- This housing stands still on a column and carries the two taper roller bearings on which a manipulator's arm slews.
- Heights are from the joint face with the column.
- Lower bearing 32016: cup 125 mm outside, 22 mm wide, shoulder at 35 mm, put in from below.
- Upper bearing 32018: cup 140 mm outside, 24 mm wide, shoulder at 177 mm, put in from above. Its cage needs room behind the cup, 126 mm across.
- A flange ring, 18 mm thick with a 152.4 mm bore, surrounds the foot from 0 to 18 mm. Four ribs stand on it against a 168 mm outside diameter.
- The column's recess is 152 mm across and 8 mm deep.
- A brake disc and a cap sit on top at 213 mm, on eight M6 screws on a 154 mm circle.
- Load: 6 kN m, about 35 kN on each bearing.
- Grease must be added from outside. 60 a year.

Both cups must stay in line although a flange and ribs are welded on outside. I turn the body from S355 hollow bar, weld it, and only then grind the seats. They are 0.035 mm under the cups' size for a press fit.

The body is 168 mm across with a 114 mm bore, which leaves a shoulder behind each cup. A 126 mm relief, 7 mm deep, clears the upper cage. The thinnest section, the turned-down foot round the lower seat, sees at most 6 kN m / 185,700 mm³ = 32 MPa; the size comes from the bearings and their stiffness, not from strength.

The foot is turned down to 151.8 mm. It locates the flange ring and goes on 6 mm below the joint as the spigot. The top has eight M6 threads, 14 mm deep, in the 14 mm wall round the upper seat. An M6 grease hole at 122 mm feeds the space between the bearings.

The model, in CadQuery:

```python
"""Slew housing."""

import cadquery as cq

LEAD = 0.8  # lead-in chamfer of the seats, the spigot and the top rim
CUP_FIT = 0.035
PITCH = {4: 0.7, 5: 0.8, 6: 1, 8: 1.25, 10: 1.5, 12: 1.75, 16: 2}
COLUMN_D = 168
COLUMN_WALL = 8
COLUMN_BORE = COLUMN_D - 2 * COLUMN_WALL
FLANGE_T, SPIGOT_PLAY = 18, 0.2  # the flange ring is faced after welding
B32018 = (90, 140, 32, 24)
B32016 = (80, 125, 29, 22)
SLEW_H, SLEW_SPIGOT, SLEW_BORE = 213, 6, 114  # heights from the column's top
SLEW_LOW, SLEW_HIGH = 35, 177  # the two cups' shoulders
CAGE_ROOM = (126, 7)  # diameter and depth behind the 32018's cup
SLEW_CAP_PCD = 154
SLEW_NIPPLE = (122, -12)


def tapped(places, m, depth):
    """A blind thread, with its tap drill three pitches deeper."""
    drilled = places.hole(round(m - PITCH[m] + 0.01, 1), depth + 3 * PITCH[m])
    return drilled.cut(places.circle(m / 2).extrude(-depth, combine=False))


def grease_way(d, z, turn, wall):
    return (
        cq.Workplane("YZ", origin=(d / 2, 0, z))
        .circle(6 / 2)
        .extrude(-8)
        .faces("<X")
        .workplane()
        .circle(5 / 2)
        .extrude(wall + 1 - 8)
        .rotate((0, 0, 0), (0, 0, 1), turn)
    )


housing = (
    cq.Workplane("XY", origin=(0, 0, -SLEW_SPIGOT))
    .circle((COLUMN_BORE - SPIGOT_PLAY) / 2)
    .extrude(SLEW_SPIGOT + FLANGE_T)
    .faces(">Z")
    .workplane()
    .circle(COLUMN_D / 2)
    .extrude(SLEW_H - FLANGE_T)
    .faces(">Z")
    .workplane()
    .hole(SLEW_BORE)
    # cup seats
    .faces("<Z")
    .workplane()
    .hole(B32016[1] - CUP_FIT, SLEW_SPIGOT + SLEW_LOW)
    .faces(">Z")
    .workplane()
    .hole(CAGE_ROOM[0], SLEW_H - SLEW_HIGH + CAGE_ROOM[1])
    .faces(">Z")
    .workplane()
    .hole(B32018[1] - CUP_FIT, SLEW_H - SLEW_HIGH)
    .faces("<Z or >Z")
    .edges()
    .chamfer(LEAD)
    .cut(grease_way(COLUMN_D, *SLEW_NIPPLE, (COLUMN_D - SLEW_BORE) / 2))
)
cap_screws = housing.faces(">Z").workplane().polarArray(SLEW_CAP_PCD / 2, 0, 360, 8)

result = tapped(cap_screws, 6, 14)
```
